Design the fixed foot of a large robot arm. It carries the swing reducer and lets the cables in. Datum: the swing axis at the underside, x forward, y left.

- Below: a 972 mm round plate with a 400 mm hole and M20 threads at (±318, ±222) and (±232, ±296). Three 16 mm locating pins stand at (357, 226), (357, −298) and (300, 335).
- Above, at z = 220: a reducer with a 484 mm flange, a 390 mm spigot 70 mm long and 24 M16 screws on a 446 mm circle.
- Rear, at x = −510: a 392 × 204 mm connector panel centred at z = 106, with ten M6 screws. Cables run from it to the axis.
- A stop block at z = 190 has M20 screws at (−308, ±80).
- Behind the stop block, at z = 216: a junction box with M8 screws at (−470, 60) and (−340, 60).
- The reducer's 8 mm grease outlet faces left at z = 186.
- Inside, within reach through the panel's opening: two earth terminals with M5 screws.
- Loads: 23 kN m tilting, 13.4 kN m about the axis.
- IP54; 1,500 a year.

Stiffness and a cable room in one piece point to a cored casting. Grey iron casts well at this size, and 1,500 a year pays for the pattern.

The body is a dome about 600 mm across with a 17 mm wall, and a box runs back to the panel. One core forms both rooms. A 14 mm floor closes the box where it overhangs the round plate.

The ring under the reducer is 50 mm deep, so the M16 threads get 32 mm. Four feet, 42 mm thick, take the M20 screws. The tilting moment adds about 15 kN to the worst screw. The front feet have milled edges at x = 349 and y = 327, which stand against the pins, so a replacement base returns to the same place.

Machined faces are reached from four sides: below, above, rear and left. The panel's window is 330 × 148 mm.

The part in FreeCAD (millimetres):

```python
"""Base."""

import FreeCAD as App
import Part
from FreeCAD import Vector
import math

X, Y, Z = Vector(1, 0, 0), Vector(0, 1, 0), Vector(0, 0, 1)
ORIGIN = Vector(0, 0, 0)
DRAFT = math.tan(math.radians(1.5))
STOCK = 4  # on the machined faces of castings
LEAD = 0.8  # lead-in chamfer of seats
PITCH = {3: 0.5, 4: 0.7, 5: 0.8, 6: 1, 8: 1.25, 10: 1.5, 12: 1.75, 16: 2, 20: 2.5, 24: 3}
CLEAR = {3: 3.4, 4: 4.5, 5: 5.5, 6: 6.6, 8: 9, 10: 11, 12: 13.5, 16: 17.5, 20: 24}


def facing(at, way, along=None):
    """The placement at at that looks along way; its own x is up, or forward if it lies level."""
    if along is None:
        along = X if abs(way.z) > 0.9 else Z
    return App.Placement(at, App.Rotation(along, way.cross(along), way, "ZXY"))


def ring(at, r, count, first=0):
    """Points on a level circle, at even steps."""
    return [at + App.Rotation(Z, first + 360 * k / count).multVec(X * r) for k in range(count)]


def grid(xs, ys, zs):
    return [Vector(x, y, z) for x in xs for y in ys for z in zs]


def outline(points):
    """A closed outline through (radius, height) or (radius, height, corner radius), in the XZ plane."""
    corners = [Vector(p[0], 0, p[1]) for p in points]
    bends = []
    for k, (corner, point) in enumerate(zip(corners, points)):
        if len(point) == 2:
            bends.append([corner])
            continue
        r = point[2]
        before = (corners[k - 1] - corner).normalize()
        after = (corners[(k + 1) % len(corners)] - corner).normalize()
        half = before.getAngle(after) / 2
        inward = (before + after).normalize()
        bends.append([corner + before * (r / math.tan(half)),
                      corner + inward * (r / math.sin(half) - r),
                      corner + after * (r / math.tan(half))])
    edges = []
    for k, bend in enumerate(bends):
        edges.append(Part.makeLine(bends[k - 1][-1], bend[0]))
        if len(bend) == 3:
            edges.append(Part.Arc(*bend).toShape())
    return Part.Face(Part.Wire(edges))


def oblong(x0, x1, y0, y1, r, z=0):
    """A level rectangle with round corners."""
    centres = [(x0 + r, y0 + r), (x1 - r, y0 + r), (x1 - r, y1 - r), (x0 + r, y1 - r)]
    arcs = [Part.makeCircle(r, Vector(x, y, z), Z, 180 + 90 * k, 270 + 90 * k) for k, (x, y) in enumerate(centres)]
    edges = []
    for arc, following in zip(arcs, arcs[1:] + arcs[:1]):
        edges += [arc, Part.makeLine(arc.Vertexes[-1].Point, following.Vertexes[0].Point)]
    return Part.Wire(edges)


def drafted(x0, x1, y0, y1, r, start, end, edge=0):
    """An oblong drawn from start up to end, widest at the start; its top is rounded."""
    inset = (end - start) * DRAFT
    top = oblong(x0 + inset, x1 - inset, y0 + inset, y1 - inset, r - inset, end)
    block = Part.makeLoft([oblong(x0, x1, y0, y1, r, start), top], True, True)
    if edge:
        block = block.makeFillet(edge, [e for e in block.Edges if abs(e.CenterOfMass.z - end) < 0.01])
    return block


def turned(profile, at=ORIGIN, way=Z):
    """Revolves (radius, height) about way through at."""
    return outline(profile).revolve(ORIGIN, Z, 360).transformed(facing(at, way).toMatrix())


def boss(at, way, d, sunk):
    """A cast boss with its face at at."""
    return turned([(0, -sunk), (d / 2 + sunk / 5, -sunk), (d / 2, 0), (0, 0)], at, way)


def brick(x0, x1, y0, y1, z0, z1):
    return Part.makeBox(x1 - x0, y1 - y0, z1 - z0, Vector(x0, y0, z0))


def core_hole(d, depth, pitch=None):
    """Diameter and full depth of the hole that is drilled for a tap."""
    pitch = pitch or PITCH[d]
    return round(d - pitch + 0.01, 1), depth + 2 * pitch


def flat(at, way, along, long, wide, high=2 * STOCK):
    """What a flat takes away."""
    return brick(-long / 2, long / 2, -wide / 2, wide / 2, 0, high).transformed(facing(at, way, along).toMatrix())


def seat(at, way, d, high, fit=False):
    """What a seat takes away."""
    r, h = d / 2, high
    end = [(r, h - LEAD), (r + 2 * LEAD, h + LEAD), (0, h + LEAD)] if fit else [(r, h), (0, h)]
    return turned([(0, 0), (r, 0)] + end, at, way)


def drill(points, way, d, depth, kind="drilled", pitch=None):
    """What a set of holes takes away."""
    end = [(0, -depth)]
    if kind == "tapped":
        core, deep = core_hole(d, depth, pitch)
        end = [(core / 2, -depth), (core / 2, -deep), (0, -deep - core / 2 * math.tan(math.radians(20)))]
    return [turned([(0, 0), (d / 2, 0), (d / 2, -depth)] + end, p, way) for p in points]


def spot_faces(holes, d, high=STOCK):
    points, way = holes[:2]
    return [seat(p, way, d, high) for p in points]


J1_SPIGOT_D = 390
J1_CASE_SCREW, J1_CASE_R, J1_CASE_COUNT = 16, 223, 24

BASE_H, BASE_R, BASE_WALL = 220, 301, 17
FOOT_H, FOOT = 42, (170, 352, 150, 330)
BASE_REAR, BASE_BOX_W = -510, 205
PANEL_Z = 106
BASE_WINDOW = oblong(-165, 165, 32, 180, 15)

# Holes: points, way, diameter, depth, kind, pitch
BASE_BOLTS = (grid((-318, 318), (-222, 222), (FOOT_H,)) + grid((-232, 232), (-296, 296), (FOOT_H,)), Z, CLEAR[20], FOOT_H)
EYE_HOLES = (grid((-305, 305), (-290, 290), (FOOT_H,)), Z, 20, FOOT_H, "tapped through")
J1_CASE_HOLES = (ring(Z * BASE_H, J1_CASE_R, J1_CASE_COUNT, 180 / J1_CASE_COUNT), Z, J1_CASE_SCREW, 2 * J1_CASE_SCREW, "tapped")
PANEL_HOLES = (grid((BASE_REAR,), (-182, -61, 61, 182), (PANEL_Z - 90, PANEL_Z + 90)) + grid((BASE_REAR,), (-182, 182), (PANEL_Z,)), -X, 6, 12, "tapped")
BASE_PAD_HOLES = (grid((-466,), (BASE_BOX_W + 6,), (80, 140)), Y, 12, 16, "tapped")
BOX_HOLES = (grid((-470, -340), (60,), (BASE_H - 4,)), Z, 8, 12, "tapped")
DRAIN = ([Vector(0, 260, 186)], Y, 12, 16, "tapped", 1.5)
DRAIN_WAY = (DRAIN[0], Y, 8, 72)  # to the swing reducer's grease outlet
BASE_FLOOR_X, BASE_FLOOR_T = -350, 14  # a floor shuts the wiring room where it overhangs the round plate
EARTH_HOLES = (grid((-470,), (60, 85), (46,)), -X, 5, 12, "tapped")  # in a bare face
DATUM_X, DATUM_Y = FOOT[1] - 3, FOOT[3] - 3  # milled edges of the front feet, which stand against the round plate's pins
STOP_SEAT = Vector(-265, 0, 190)
STOP_BLOCK_HOLES = ([STOP_SEAT + Vector(-43, y, 0) for y in (-80, 80)], Z, 20, 40, "tapped through")


def base_skin():
    # the seam of the round body lies at the rear, under the boxes
    skin = turned([(0, -STOCK), (BASE_R, -STOCK), (BASE_R - 4, 138, 150), (246, BASE_H + STOCK), (0, BASE_H + STOCK)]).rotated(ORIGIN, Z, 180)
    blocks = []
    for x0, x1 in ((-FOOT[1], -FOOT[0]), FOOT[:2]):
        for y0, y1 in ((-FOOT[3], -FOOT[2]), FOOT[2:]):
            blocks.append(drafted(x0, x1, y0, y1, 30, -STOCK, FOOT_H + 2, edge=4))
    for y in (-172, 172):
        blocks.append(drafted(200, 346, y - 14, y + 14, 12, -STOCK, 96, edge=8))  # ribs of the front feet
    blocks.append(drafted(-330, -150, -178, 178, 20, -STOCK, 168, edge=8))
    blocks.append(drafted(-335, -200, -115, 115, 20, -STOCK, 208, edge=8))
    blocks.append(drafted(-450, -295, -187, 187, 22, -STOCK, 211, edge=8))
    blocks.append(drafted(BASE_REAR - 3 * STOCK, -422, -BASE_BOX_W, BASE_BOX_W, 14, -STOCK, 214, edge=6))
    blocks.append(drafted(-492, -440, 170, BASE_BOX_W + 13, 9, -STOCK, 162, edge=3))
    for block in blocks:
        skin = skin.fuse(block).removeSplitter()
    skin = skin.cut(brick(BASE_REAR - 20, BASE_REAR - STOCK, -250, 250, -20, 250))
    for p in BOX_HOLES[0]:
        skin = skin.fuse(boss(p + Z * 3, Z, 30, 12))
    return skin.removeSplitter()


def base_room():
    bore = J1_SPIGOT_D / 2 - STOCK
    room = turned([(0, -STOCK), (BASE_R - BASE_WALL, -STOCK), (BASE_R - BASE_WALL - 4, 125, 60), (240, 168, 15), (bore, 170), (bore, BASE_H + STOCK), (0, BASE_H + STOCK)]).rotated(ORIGIN, Z, 180)
    window = Part.Face(BASE_WINDOW).extrude(Z * -70).transformed(facing(X * (BASE_REAR + 30), X, Y).toMatrix())
    for block in (drafted(-366, -180, -160, 160, 20, -STOCK, 150, edge=10),
                  drafted(BASE_REAR + 18, -338, -169, 169, 20, -STOCK, 194, edge=10),
                  window):
        room = room.fuse(block).removeSplitter()
    room = room.cut(brick(BASE_REAR, BASE_FLOOR_X, -BASE_BOX_W, BASE_BOX_W, -STOCK, BASE_FLOOR_T))
    first, last = EARTH_HOLES[0]
    room = room.cut(drafted(first.x - 3, first.x + 22, first.y - 14, last.y + 14, 5, BASE_FLOOR_T, first.z + 9))
    return room.removeSplitter()


faces = [
    # under
    flat(Vector(-80, 0, 0), -Z, X, 890, 680),
    *[flat(Vector(x, y, FOOT_H + STOCK), -Z, along, 210, 22, FOOT_H + STOCK)
      for x, y, along in ((DATUM_X + 11, -240, Y), (DATUM_X + 11, 240, Y), (260, DATUM_Y + 11, X))],
    # top
    seat(Z * BASE_H, Z, 520, 2 * STOCK),
    seat(Z * (BASE_H - 52), Z, J1_SPIGOT_D, 52, fit=True),
    flat(STOP_SEAT - X * 19.5, Z, Y, 400, 84, BASE_H + STOCK - STOP_SEAT.z),
    # rear
    flat(Vector(BASE_REAR, 0, PANEL_Z), -X, Y, 430, 227, STOCK + 1),
    flat((EARTH_HOLES[0][0] + EARTH_HOLES[0][1]) * 0.5, -X, Y, 80, 22, STOCK),
    # left
    flat(Vector(-466, BASE_BOX_W + 6, 80), Y, Z, 180, 60),
]
spots = spot_faces(BASE_BOLTS, 42) + spot_faces(EYE_HOLES, 42) + spot_faces(BOX_HOLES, 42) + spot_faces(DRAIN, 24, 20)
holes = []
for cut in (J1_CASE_HOLES, BASE_BOLTS, EYE_HOLES, BOX_HOLES, STOP_BLOCK_HOLES, PANEL_HOLES, EARTH_HOLES, BASE_PAD_HOLES, DRAIN_WAY, DRAIN):
    holes += drill(*cut)

base = base_skin().cut(base_room())
for face in faces:
    base = base.cut(face)
base = base.cut(spots).cut(holes)

result = base.removeSplitter()
Part.show(result)
```
